Inside a wrapping machine's column, a housing of 2 mm steel sheet, an upright plate carries the film wall in front and the drives behind.

Places (x, z) in mm, seen from the front, from the housing's outer lower left corner.

- Housing outside: x 0 to 690, under a shelf at z 384; above, a tower up to x 257 and z 790, widening at 45° from z 440 to x −170.
- Film wall: 12 mm steel, on the plate's front over the tower's width. It carries a reel at (−96, 692): 150 N, 177 mm before the plate. The reel's 66 mm spigot passes through, and its four M8 screws, at 45° on a 116 mm circle, end 5 mm into the plate. The wall's own 14 M8 screws are at x −157, −75, 4, 35, 135 and 243 on z 777; x 4, 35, 135 and 243 on z 560; x 14 and 243 on z 172 and 30.
- Passing through: shafts at (115, 80) and (150, 479), and a lever's pin, sweeping 15 mm radius, at (151, 415); an M8 screw for the reel's brake at (−11, 592); cables at x 241, z 377 and 473, whose grommets are 15 mm across.
- Behind: a crank's bearing flange, 84 mm across, at (560, 120), tilted in a jam by 43 and 70 N m at right angles; four M8 pillars at x 502 and 642, z 25 and 215. The flange has three M6 screws on a 68 mm circle, one of them on top, and the crank's shaft reaches 3.5 mm into the plate with a circlip 27 mm across. Two M6 screws each hold a switch's bracket, at x 560, z 237 and 255, and a chain tensioner, at x 635 and 655, z 192.
- 300 a year.

The crank asks most of this plate. Its two moments combine to √(43² + 70²) = 82 N m, which tilts the flange, and the plate on either side takes half. On a strip as wide as the flange, 84 mm, 8 mm steel sees 41 N m / 896 mm³ = 46 MPa. The housing's own 2 mm sheet would see 730 MPa, so the drives need this separate plate.

At 8 mm it also holds M8 threads one diameter deep. The four pillars and the film wall's 14 screws go straight into it, without nuts behind.

S235 is laser cut, tapped, welded to the housing's skin and coated with it. Where the housing has a skin, the outline stays 2 mm inside its outer faces, so the skin wraps round the edges.

Two windows, 184 mm wide, pass the shafts and the lever's pin, and leave room for screw heads on the film wall's back. Two smaller windows lie beside and above them. The reel's spigot has a 68 mm hole, 1 mm clear all round, because the film wall locates it.

CAD program (build123d, mm):

```python
"""Column frame.

x is the brief's. z counts from the floor, 660 below the brief's corner, and y rearward from the reel's middle, 177 before the plate.
"""

import math
from build123d import *

BASE_TOP = 660
WALL_BACK = 177
FRAME_BACK = 185
WALL_LEFT, WALL_RIGHT, COLUMN_RIGHT, BOX_BOTTOM, TOP = -170, 257, 690, 1050, 1450
JAW_Z = 780
CRANK = (560, JAW_Z)
REEL = (-96, 1352)
CLEAR = {3: 3.4, 4: 4.5, 5: 5.5, 6: 6.6, 8: 9, 10: 11}  # ISO 273 medium
CUT = Mode.SUBTRACT
RIGHT = (1, 0, 0)
REAR = (0, 1, 0)
UP = (0, 0, 1)
ALONG = {"X": RIGHT, "Y": REAR, "Z": UP}
CENTRE = [(0, 0)]


def point(axis, at, place):
    u, v = place
    return {"X": (at, u, v), "Y": (u, at, v), "Z": (u, v, at)}[axis]


def across(axis, at):
    return {"X": Plane.YZ.offset(at), "Y": Plane.XZ.offset(-at), "Z": Plane.XY.offset(at)}[axis]


def polar(radius, angle, centre=(0, 0)):
    return centre[0] + radius * math.cos(math.radians(angle)), centre[1] + radius * math.sin(math.radians(angle))


def ring(circle, count, start=0, centre=(0, 0)):
    return [polar(circle / 2, start + 360 * k / count, centre) for k in range(count)]


def grid(us, vs):
    return [(u, v) for u in us for v in vs]


def spaced(count, pitch, middle=0):
    return [middle + pitch * (k - (count - 1) / 2) for k in range(count)]


def oblong(u0, u1, v0, v1, radius=0):
    return [(u0, v0, radius), (u1, v0, radius), (u1, v1, radius), (u0, v1, radius)]


def outline(corners):
    """A sketch through corners (u, v) or (u, v, radius)."""
    spots, stops = [Vector(c[0], c[1]) for c in corners], []
    for k, (here, corner) in enumerate(zip(spots, corners)):
        radius = corner[2] if len(corner) > 2 else 0
        back, on_ = (spots[k - 1] - here).normalized(), (spots[(k + 1) % len(spots)] - here).normalized()
        half = math.radians(back.get_angle(on_)) / 2
        stops.append((here + back * radius / math.tan(half), here + (back + on_).normalized() * (radius / math.sin(half) - radius), here + on_ * radius / math.tan(half)) if radius else (here,))
    with BuildSketch(mode=Mode.PRIVATE) as sketch:
        with BuildLine():
            for before, stop in zip(stops[-1:] + stops, stops):
                if (stop[0] - before[-1]).length > 1e-6:
                    Line(before[-1], stop[0])
                if len(stop) > 1:
                    ThreePointArc(*stop)
        make_face()
    return sketch.sketch


def prism(axis, start, end, corners, mode=Mode.ADD):
    """Extrudes an outline, or a sketch, along an axis."""
    start, end = sorted((start, end))
    extrude(across(axis, start) * (outline(corners) if isinstance(corners, list) else corners), end - start, ALONG[axis], mode=mode)


def boss(axis, start, end, diameter, places=CENTRE, mode=Mode.ADD):
    with Locations(*[on(point(axis, (start + end) / 2, p), ALONG[axis]) for p in places]):
        Cylinder(diameter / 2, abs(end - start), mode=mode)


def drill(axis, start, end, diameter, places=CENTRE):
    boss(axis, start, end, diameter, places, CUT)


def on(at, z=UP, x=None):
    """The place of a piece whose own z, and x, point these ways."""
    return Location(Plane(at, x or (RIGHT if abs(Vector(z).Z) > 0.99 else UP if abs(Vector(z).Z) < 1e-9 else REAR), z))


HOUSING_CIRCLE = 68
HOME_BRACKET_Z = JAW_Z + 101
HOME_BRACKET_SCREWS = grid((CRANK[0],), (HOME_BRACKET_Z + 16, HOME_BRACKET_Z + 34))
JAW_SHOE_X = 645
JAW_SHOE_SCREWS = grid(spaced(2, 20, JAW_SHOE_X), (JAW_Z + 72,))


def housing_holes(centre):
    return ring(HOUSING_CIRCLE, 3, 90, centre)


SKIN = 2
GUSSET_Z = 1100
OUTRIGGER_Z = GUSSET_Z - WALL_LEFT
SHELF_UNDER = BOX_BOTTOM - 6
WALL_EDGE_X = 243
WALL_SCREWS = grid((-157, -75, 4, 35, 135, WALL_EDGE_X), (1437,)) + grid((4, 35, 135, WALL_EDGE_X), (1220,)) + grid((14, WALL_EDGE_X), (832, 690))
WALL_GROMMETS = grid((WALL_EDGE_X - 2,), (1133, 1037))
REEL_SCREWS, REEL_SPIGOT = ring(116, 4, 45, REEL), 66
BRAKE_PIVOT = (-11, 1252)
BRIDGE_PILLARS = [(CRANK[0] + x, JAW_Z + z) for x, z in grid((-58, 82), (-95, 95))]


def column_outline(inset, right, shoulder):
    """The column seen from the front, out to x = right below z = shoulder."""
    lean = inset * math.tan(math.pi / 8)
    return [(inset, BASE_TOP), (right, BASE_TOP), (right, shoulder), (WALL_RIGHT, shoulder), (WALL_RIGHT, TOP - inset), (WALL_LEFT + inset, TOP - inset, 3), (WALL_LEFT + inset, OUTRIGGER_Z + lean, 3), (inset, GUSSET_Z + lean, 3)]


with BuildPart() as frame:
    prism("Y", WALL_BACK, FRAME_BACK, column_outline(SKIN, COLUMN_RIGHT - SKIN, SHELF_UNDER))
    for window in (oblong(36, 220, 1010, 1195, 12), oblong(36, 220, 720, 980, 12), oblong(75, 220, 1245, 1412, 12), oblong(280, 415, 720, 945, 12)):
        prism("Y", WALL_BACK, FRAME_BACK, window, CUT)
    for diameter, places in ((8, WALL_SCREWS + BRIDGE_PILLARS), (CLEAR[8], [BRAKE_PIVOT] + REEL_SCREWS), (REEL_SPIGOT + 2, [REEL]), (18, WALL_GROMMETS), (30, [CRANK]), (6, housing_holes(CRANK) + HOME_BRACKET_SCREWS + JAW_SHOE_SCREWS)):
        drill("Y", WALL_BACK, FRAME_BACK, diameter, places)

result = frame.part
```
